- Links a stage's table to its guide blocks and ball nut.
- Datum: screw axis, mid-length; x across, y along, z up.
- Blocks: 34 wide, tops z 0, centres (±55, ±60), M4 on 26 squares, grease ports (±55, ±35). The +x pair locates.
- Nut, from +y: body 28 × 47; six M5 on a 38 circle at 0, ±45, 135, 180, 225°. It centres itself on the screw.
- Table, underside z 47: M5 at (±16, ±36), (±29, 0); 5 mm dowels (±29, −17). Grease enters at x −29: y ±35 for the blocks, y 17 for the nut's M6 hose fitting. An O-ring 2.5 × 1.5 seals each of the three inlets against the table.
- Buffers: 25 across, x ±55, z 13; faces 570 apart for 370 stroke.
- Room: x ±78 up to z 29; a 78 slot above z 41.
- Loads: 3.9 kN thrust, 6.1 kN crash, 981 N down.
- 400 yearly.

Buffer faces 570 mm apart and a stroke of 370 mm fix the length at 200 mm. Faces on every side, true to each other, call for milling from a 6061 block. Cuts come from above, below, both flanks and the nut's end, so a three-axis mill needs five set-ups. The nut's face and bore are cut together, so the flange sits square.

A neck 72 mm wide and 88 mm long rises through the 78 mm slot, 3 mm clear on each side. The wings over the blocks are thinned to 12 mm. The end walls stay 15 mm thick and 26 mm high, to cover the whole buffer.

The nut's bore is 28.5 mm, which leaves 0.25 mm all round for it to centre before tightening. A 3 mm land below fits against the +x blocks and stays 0.3 mm off the others.

Two 6.8 mm galleries cross the saddle at y ±35, each in its own rib, with M8 threads for plugs at both ends. From them 2.5 mm holes open over the block ports. A separate passage leads to the nut's fitting.

CAD program (CadQuery, mm):

```python
"""Saddle. The origin lies on the screw's axis, level with the tops of the blocks. The nut's flange faces +y."""

from math import cos, radians, sin
import cadquery as cq

PITCH = {3: 0.5, 4: 0.7, 5: 0.8, 6: 1.0, 8: 1.25}
TAP_DRILL = {3: 2.5, 4: 3.3, 5: 4.2, 6: 5.0, 8: 6.8}
CLEAR = {3: 3.4, 4: 4.5, 5: 5.5, 6: 6.6, 8: 9.0}
LEAD_IN = 0.5
DOWEL_D = 5
DOWEL_HOLE = 9
DOWEL_DRILL = 4.8
TABLE_L, END_GAP = 244, 8  # the gap left beyond the table at each end of the stroke is the buffers' braking distance
AXIS_Z = 48
KERB_H = 3
RAIL_X = 55
BLOCK_W = 34
BLOCK_GRID = 26
BLOCK_Y = 60
FREE_RAIL_PLAY = 0.3  # the land's gap to the -x blocks, whose rail is aligned by the saddle
BLOCKS = [(sx * RAIL_X, sy * BLOCK_Y) for sx in (1, -1) for sy in (1, -1)]
BLOCK_SCREWS = [(x + sx * BLOCK_GRID / 2, y + sy * BLOCK_GRID / 2) for x, y in BLOCKS for sx in (1, -1) for sy in (1, -1)]
BUFFER_L = 30
NUT_D = 28
NUT_PCD = 38
NUT_THREAD = 12
NUT_HOLES = [(NUT_PCD / 2 * cos(radians(a)), NUT_PCD / 2 * sin(radians(a))) for a in (-45, 0, 45, 135, 180, 225)]
TABLE_Z = 95
TABLE_SCREWS = [(side * x, y) for side in (1, -1) for x, y in ((16, -36), (29, 0), (16, 36))]
TABLE_DOWELS = [(side * 29, -17) for side in (1, -1)]  # off centre, so the table goes on one way only
SADDLE_L = TABLE_L + 2 * END_GAP - 2 * BUFFER_L
SADDLE_W, WING_T, SPINE_W, SPINE_H, END_WALL, NECK_L, NECK_H = 146, 12, 72, 26, 15, 88, TABLE_Z - AXIS_Z
NUT_BOSS_W, NUT_BOSS_L, NUT_BOSS_H = 52, 50, 22
NUT_SEAT = NUT_D + 0.5  # the nut centres itself on the screw before its flange is tightened
TUNNEL_W, TUNNEL_H, WINDOW_L, TUNNEL_R, SADDLE_THREAD = 44, 12, 56, 9, 13
GALLERY_Y, GALLERY_Z, GALLERY_RIB, PLUG_THREAD = 35, 19, 14, 10
NUT_FEED_Y = 17
NUT_FEED_Z = 33
FITTING_THREAD = 6
FEED_X = -29
FEED_D = 2.5
FEED_YS = (-GALLERY_Y, NUT_FEED_Y, GALLERY_Y)
SEAL_SEAT_D = 5.6
SEAL_SEAT_H = 1.15
RIB_YS = (GALLERY_Y - GALLERY_RIB / 2, GALLERY_Y + GALLERY_RIB / 2)
WING_POCKETS = [(END_WALL - SADDLE_L / 2, -RIB_YS[1]), (-RIB_YS[0], RIB_YS[0]), (RIB_YS[1], SADDLE_L / 2 - END_WALL)]
BLOCK_PORTS = [(sx * RAIL_X, sy * GALLERY_Y) for sx in (1, -1) for sy in (1, -1)]
UP = (True, True, False)


def facing_ahead(y):
    """The plane at y that looks along +y; its second axis is up."""
    return cq.Plane(origin=(0, y, 0), xDir=(-1, 0, 0), normal=(0, 1, 0))


def facing_left(x):
    """The plane at x that looks along -x; its first axis is -y, its second up."""
    return cq.Plane(origin=(x, 0, 0), xDir=(0, -1, 0), normal=(-1, 0, 0))


def facing_right(x):
    """The plane at x that looks along +x; its first axis is y, its second up."""
    return cq.Plane(origin=(x, 0, 0), xDir=(0, 1, 0), normal=(1, 0, 0))


def facing_up(z):
    return cq.Plane(origin=(0, 0, z), xDir=(1, 0, 0), normal=(0, 0, 1))


def drill_depth(size, thread):
    return thread + 3 * PITCH[size]


def at(body, plane, points):
    return body.copyWorkplane(cq.Workplane(plane)).pushPoints(points)


def blind(body, plane, points, d, depth):
    return at(body, plane, points).hole(d, depth)


def tapped(body, plane, points, size, thread):
    """A blind thread, with the drilled hole below it."""
    body = blind(body, plane, points, TAP_DRILL[size], drill_depth(size, thread))
    return blind(body, plane, points, size, thread)


def seat(body, plane, points, d, depth):
    """A bore with a lead-in chamfer."""
    return at(body, plane, points).cskHole(d, d + 2 * LEAD_IN, 90, depth)


def dowel_hole(body, plane, points, depth=DOWEL_HOLE):
    body = blind(body, plane, points, DOWEL_DRILL, depth + 2)
    return seat(body, plane, points, DOWEL_D, depth)


def rounded_box(width, length, height, origin):
    """A box that stands on its origin, with rounded upright edges."""
    return cq.Workplane(origin=origin).box(width, length, height, centered=UP).edges("|Z").fillet(TUNNEL_R)


face = SADDLE_L / 2
saddle = cq.Workplane().box(SADDLE_W, SADDLE_L, SPINE_H, centered=UP)

# A wing on each side of the spine; the end walls meet the buffers, and two ribs hold the grease galleries
for side in (1, -1):
    for start, end in WING_POCKETS:
        origin = (side * (SPINE_W + SADDLE_W) / 2, (start + end) / 2, WING_T)
        saddle = saddle.cut(rounded_box(SADDLE_W, end - start, SPINE_H, origin))
saddle = saddle.union(cq.Workplane().box(SPINE_W, NECK_L, NECK_H, centered=UP))
saddle = saddle.union(
    cq.Workplane(origin=(0, face - NUT_BOSS_L / 2, -NUT_BOSS_H)).box(NUT_BOSS_W, NUT_BOSS_L, NUT_BOSS_H, centered=UP)
)

# The land between the blocks; those of the datum rail lie against it
saddle = saddle.union(
    cq.Workplane(origin=(FREE_RAIL_PLAY / 2, 0, -KERB_H)).box(
        2 * RAIL_X - BLOCK_W - FREE_RAIL_PLAY, SADDLE_L, KERB_H, centered=UP
    )
)
saddle = saddle.cut(
    rounded_box(TUNNEL_W, SADDLE_L, KERB_H + TUNNEL_H, (0, face - NUT_BOSS_L - SADDLE_L / 2, -KERB_H))
)
saddle = saddle.cut(rounded_box(TUNNEL_W, WINDOW_L, NECK_H, (0, 0, 0)))

saddle = seat(saddle, facing_ahead(face), [(0, 0)], NUT_SEAT, NUT_BOSS_L + 1)
saddle = tapped(saddle, facing_ahead(face), NUT_HOLES, 5, NUT_THREAD)
saddle = blind(saddle, facing_up(WING_T), BLOCK_SCREWS, CLEAR[4], WING_T)
saddle = tapped(saddle, facing_up(NECK_H), TABLE_SCREWS, 5, SADDLE_THREAD)
saddle = dowel_hole(saddle, facing_up(NECK_H), TABLE_DOWELS)

# Grease comes down from the table: into two galleries, plugged at both ends, that open over the blocks, and out to the nut's tube
galleries = [(GALLERY_Y, GALLERY_Z), (-GALLERY_Y, GALLERY_Z)]
saddle = blind(saddle, facing_right(SADDLE_W / 2), galleries, TAP_DRILL[8], SADDLE_W)
for plane in (facing_right(SADDLE_W / 2), facing_left(-SADDLE_W / 2)):
    saddle = blind(saddle, plane, galleries, 8, PLUG_THREAD)
saddle = blind(saddle, facing_up(GALLERY_Z), BLOCK_PORTS, FEED_D, GALLERY_Z)
saddle = tapped(saddle, facing_left(-SPINE_W / 2), [(-NUT_FEED_Y, NUT_FEED_Z)], 6, FITTING_THREAD)
for y, z in zip(FEED_YS, (GALLERY_Z, NUT_FEED_Z, GALLERY_Z)):
    saddle = at(saddle, facing_up(NECK_H), [(FEED_X, y)]).cboreHole(FEED_D, SEAL_SEAT_D, SEAL_SEAT_H, NECK_H - z)

result = saddle
```
